- A soft lining for the finger loops of an eyelash curler. Each tool has two identical loops, so 1,000,000 a year.
- Loop: 2.5 mm round wire bent to a teardrop. From the neck corner, its centre line has one straight side 29.6 mm long, a top sloping down at 23°, and a width of 19.8 mm. The other three corners have radii of 13, 11.5 and 8 mm.
- At the neck two strands lie side by side, 2.6 mm between centres. They come into one plane within 6 mm of the corner.
- Finger opening: at least 12 × 18 mm.
- The finger pushes with 10 N when closing, and pulls the other way to open.
- It goes in by hand, without glue, and must not slip out sideways.
- Skin oil, water and make-up.

Holding on a round wire without glue calls for a groove, so this is a teardrop ring of thermoplastic elastomer that is folded, put inside the loop and let spring out. It is 0.1 mm larger than the loop all round and stays pressed against it. The groove is 2.4 mm wide on 2.5 mm wire. Its two lips, each 1.1 mm thick at the root, reach about 1 mm past the wire's middle, a little less along the sloping top, and stop the ring from sliding out sideways.

Toward the neck the groove widens to follow the two strands.

Between finger and wire lie 1.75 mm of rubber. The ring is 4.6 mm thick, nearly twice the wire, and its edges are rounded to 1.6 mm, so the finger feels a broad, soft band. The opening is 14 × 21 mm.

It is injection moulded. Two slides form the groove and draw out sideways. The ring is the same from front and back, so one moulding fits either loop.

The model, in CadQuery:

```python
"""Finger insert."""

from math import cos, radians, tan
import cadquery as cq

WIRE, STRAND_Y = 2.5, 1.3
LOOP_W, LOOP_L, LOOP_SLOPE = 19.8, 29.6, 23
LOOP_RADII = (13, 11.5, 8)
JOG = 6
RING_IN, RING_OUT, RING_EDGE_R = 2.9, 1.1, 1.6
RING_DROP, RING_CORNER_R = 0.4, 3.6
RING_T, GROOVE_W, GROOVE_R = 4.6, 2.4, 1.1
RING_GRIP = 0.1  # the ring is larger than its loop by this all round


def teardrop(inset=0, drop=0):
    """Corners (x, z) of a finger loop, starting at its neck."""
    slope = radians(LOOP_SLOPE)
    top = [(x, -x * tan(slope) - (inset + drop) / cos(slope)) for x in (inset, LOOP_W - inset)]
    return [*top, (LOOP_W - inset, inset - LOOP_L), (inset, inset - LOOP_L)]


def plate(inset, thickness, drop=0):
    """A solid teardrop with rounded corners, centred on the middle of the wire."""
    corners = teardrop(inset, drop)
    body = cq.Workplane("XZ", origin=(0, thickness / 2, 0)).polyline(corners).close().extrude(thickness)
    for (x, z), r in zip(corners, (RING_CORNER_R, *LOOP_RADII)):
        body = body.edges(cq.selectors.NearestToPointSelector((x, 0, z))).fillet(r - inset)
    return body


def ring(inside, outside, thickness, edge_r, drop=0):
    """A teardrop ring with round edges, reaching so far inside and outside the middle of the wire."""
    return (
        plate(-outside, thickness, drop)
        .cut(plate(inside, thickness, drop))
        .faces("|Y")
        .edges()
        .fillet(edge_r)
    )


# The groove for the wire widens toward the neck, from the line where the two strands step aside
top, side = cq.Vector(JOG, 0, -JOG * tan(radians(LOOP_SLOPE))), cq.Vector(0, 0, -JOG)
across = cq.Plane(origin=top, xDir=(top - side).cross(cq.Vector(0, 1, 0)), normal=top - side)
reach, half = across.toLocalCoords(cq.Vector(0, 0, 0)).x, GROOVE_W / 2
flare = (
    cq.Workplane(across)
    .workplane(offset=-2 * JOG)
    .polyline([(0, -half), (reach, -half - STRAND_Y), (reach, half + STRAND_Y), (0, half)])
    .close()
    .extrude(4 * JOG)
    .intersect(ring(WIRE / 2 - RING_GRIP, WIRE, RING_T, GROOVE_R))
)
insert = (
    ring(RING_IN, RING_OUT, RING_T, RING_EDGE_R, RING_DROP)
    .cut(ring(WIRE / 2 - RING_GRIP, WIRE, GROOVE_W, GROOVE_R))
    .cut(flare)
)

result = insert
```
